- Leading edge of a dredging head: it runs along the floor of a tank or culvert and lifts packed grit onto a ramp.
- It lies under the ramp's floor plate, which is 8 mm thick, 584 mm wide and rises at 22 degrees.
- The plate has M8 threads in one row, 27 mm behind its front edge, at 0, ±110 and ±220 mm from the middle.
- Side plates are welded on at ±292 mm; keep 8 mm from them, for the welds.
- Nothing may hang below its underside, which drags on concrete.
- Push: up to 4 kN, possibly all at one corner when it catches a step.
- It wears out, and is changed on site with a hexagon key.
- Needed: 60 a year, plus spares.

Abrasion decides the material: wear steel of 450 HB, 8 mm thick. It is hard to machine but cuts well by laser, so the shape stays a flat strip, 568 × 54, with 4 mm corners. The length keeps 8 mm from each side plate.

The holes lie on the strip's own centre line, 27 mm from either long edge. When the front is worn, the strip is turned round and the other edge leads. It starts flush with the floor plate, so it should be turned before that plate's edge begins to wear.

Five 9 mm holes are countersunk to 18 mm, so the heads lie level with the underside. If one corner catches and a single M8 screw takes the whole 4 kN, its core of about 33 mm² sees 120 MPa in shear, which an ordinary high-tensile screw stands.

CAD program (build123d, mm):

```python
"""Scraper lip. The ramp's leading edge, and the lowest of the head; it is turned round when worn.

Drawn upside down: the countersunk face at z = 8 is the underside in use, and z = 0 lies against the floor plate.
"""

from collections import namedtuple
from build123d import *

def row(pitch, count):
    return [pitch * (k - (count - 1) / 2) for k in range(count)]


def grid(pitch_x, pitch_y, count_x=2, count_y=2):
    return [(x, y) for x in row(pitch_x, count_x) for y in row(pitch_y, count_y)]


def level(z, way=1):
    """A face at height z that looks up, or down for way = -1."""
    return Plane((0, 0, z), (1, 0, 0), (0, 0, way))


Thread = namedtuple("Thread", "d pitch core")
M3, M5, M6, M8 = Thread(3, 0.5, 2.5), Thread(5, 0.8, 4.2), Thread(6, 1, 5), Thread(8, 1.25, 6.8)
M10, M12, M16 = Thread(10, 1.5, 8.5), Thread(12, 1.75, 10.2), Thread(16, 2, 14)
CLEAR = {M3: 3.4, M5: 5.5, M6: 6.6, M8: 9, M10: 11, M12: 13.5, M16: 17.5}
Holes = namedtuple("Holes", "face points size depth kind", defaults=["through"])
TAP_RUN_OUT = 3  # pitches of core hole under a blind thread
DRILL_POINT = 0.3  # length of a 118 degree point, as a part of the diameter
PLATE = 8
WELD_LAND = 8
EDGE_BREAK = 0.3  # brushed onto cut edges that a hand meets, where the piece is too long for the tumbler
HEAD_W = 600
HOOD_X = HEAD_W / 2 - PLATE
LIP_W, LIP_SCREWS, CSK_D = 54, grid(110, 0, 5, 1), 18
LIP_HOLES = Holes(level(PLATE), LIP_SCREWS, CLEAR[M8], PLATE)
DOWN = (Align.CENTER, Align.CENTER, Align.MAX)


def break_edges(part, t):
    """Chamfers the square cut edges along both faces of a sheet or wall so thick."""
    normals = {}
    for face in part.faces():
        for edge in face.edges():
            normals.setdefault(edge, []).append(face.normal_at(edge @ 0.5))
    chamfer([edge for edge, sides in normals.items() if abs(sides[0].dot(sides[-1])) < 0.001 and abs(edge.length - t) > 0.001], EDGE_BREAK)


def drill(*tables):
    for face, points, size, depth, kind in tables:
        with Locations(face), Locations(*points):
            tapped = isinstance(size, Thread)
            Cylinder((size.d if tapped else size) / 2, depth, align=DOWN, mode=Mode.SUBTRACT)
            if kind == "blind":
                r, floor = (size.core / 2, depth + TAP_RUN_OUT * size.pitch) if tapped else (size / 2, depth)
                Cylinder(r, floor, align=DOWN, mode=Mode.SUBTRACT)
                with Locations((0, 0, -floor)):
                    Cone(0, r, 2 * r * DRILL_POINT, align=DOWN, mode=Mode.SUBTRACT)


def countersink(holes, d=CSK_D):
    with Locations(holes.face), Locations(*holes.points):
        Cone(holes.size / 2, d / 2, (d - holes.size) / 2, align=DOWN, mode=Mode.SUBTRACT)


brushed = True

with BuildPart() as lip:
    with BuildSketch():
        RectangleRounded(2 * (HOOD_X - WELD_LAND), LIP_W, 4)
    extrude(amount=PLATE)
    if brushed:
        break_edges(lip, PLATE)
    drill(LIP_HOLES)
    countersink(LIP_HOLES)

result = lip.part
```
